- A raised edge band on the outside of a dump bed's side wall, for a 1/14 truck. It gives the 1.5 mm steel wall a heavy-looking rim and stiffens it against knocks from loader buckets.
- The same piece serves both sides: 240 a year.
- Datum: the bed's hinge axis; x forward, z up.
- Wall's lower edge: (-44.5, 12.5), (41.5, -9.5), (141.5, -9.5), (177.5, 33). Its upper edge rises from (-31.5, 63.5) at the tail to about (152, 79).
- M2 threads in the wall: (-24.5, 60), (75.5, 69), (173, 77), (173.5, 35.5), (123.5, -5.5), (41.5, -5.5), (-37.5, 15.5).
- An M3 hinge screw with a 5.7 mm head goes in from outside through a 6.5 mm round notch in the wall's lower edge, on the datum axis. It must stay reachable.
- Wet sand, scratches, sun.

Since one piece has to fit left and right, it stays flat, with plain holes that work from either face. It is laser-cut from 2 mm S235 and painted. Together with the wall that makes a rim 3.5 mm thick, against 1.5 mm in the middle of the panel.

The band follows the wall's lower edge, turns up at the tail and runs forward along the top. It is 8 to 10 mm wide on these runs, enough for the seven 2.4 mm screw holes with metal on both sides. At the front it is open between the lower and the upper arm.

The hinge axis lies just below the band's lower edge. A 6.5 mm circle there, in line with the wall's notch, bites about 2 mm into the edge, so the hinge screw and its key pass without taking the band off.

The model, in build123d:

```python
"""Bed border, in the truck's coordinates: the hinge axis, datum of the brief, lies at HINGE, not at the origin."""

import math
from build123d import *

SIDE = Plane.XZ
CLEAR = {1.6: 1.8, 2: 2.4, 2.5: 2.9, 3: 3.4, 4: 4.5, 6: 6.2}
HINGE = (-161.5, 137)
BORDER_T = 2
WALL_LOWER, WALL_TAIL, WALL_HEAD = [(-206, 149.5), (-120, 127.5), (-20, 127.5), (16, 170)], (-193, 200.5), (16, 218)
BORDER_SCREWS = [(-186, 197), (-86, 206), (11.5, 214), (12, 172.5), (-38, 131.5), (-120, 131.5), (-199, 152.5)]
HINGE_RELIEF = 6.5  # lets drill, screw and key past the walls on the hinge axis


def wire(points):
    """A closed wire through (u, v) corners; a third number rounds the corner."""
    edges, ends = [], []
    for k, p in enumerate(points):
        here = Vector(p[:2])
        back, on = (Vector(points[k - 1][:2]) - here).normalized(), (Vector(points[(k + 1) % len(points)][:2]) - here).normalized()
        half, r = math.radians(back.get_angle(on)) / 2, p[2] if len(p) > 2 else 0
        ends.append((here + back * (r / math.tan(half)), here + on * (r / math.tan(half))))
        if r:
            edges.append(Edge.make_three_point_arc(ends[-1][0], here + (back + on).normalized() * (r / math.sin(half) - r), ends[-1][1]))
    edges += [Edge.make_line(a[1], b[0]) for a, b in zip(ends, ends[1:] + ends[:1]) if (a[1] - b[0]).length > 1e-6]
    return Wire(edges)


def outline(plane, points):
    with BuildSketch(plane) as sketch:
        add(Face(wire(points)))
    return sketch.sketch


def circles(plane, points, d):
    with BuildSketch() as sketch:
        Circle(d / 2)
    return Sketch([plane.location * Pos(*p) * sketch.face() for p in points])


with BuildPart() as border:
    extrude(outline(SIDE, WALL_LOWER + [(WALL_HEAD[0], 183), (14, 183), (-23.5, 136.5), (-119, 136.5), (-195, 156.3), (-186, 193), (WALL_HEAD[0], 210), WALL_HEAD, WALL_TAIL]), BORDER_T)
    extrude(circles(SIDE, BORDER_SCREWS, CLEAR[2]), BORDER_T, mode=Mode.SUBTRACT)
    extrude(circles(SIDE, [HINGE], HINGE_RELIEF), BORDER_T, mode=Mode.SUBTRACT)

result = border.part
```
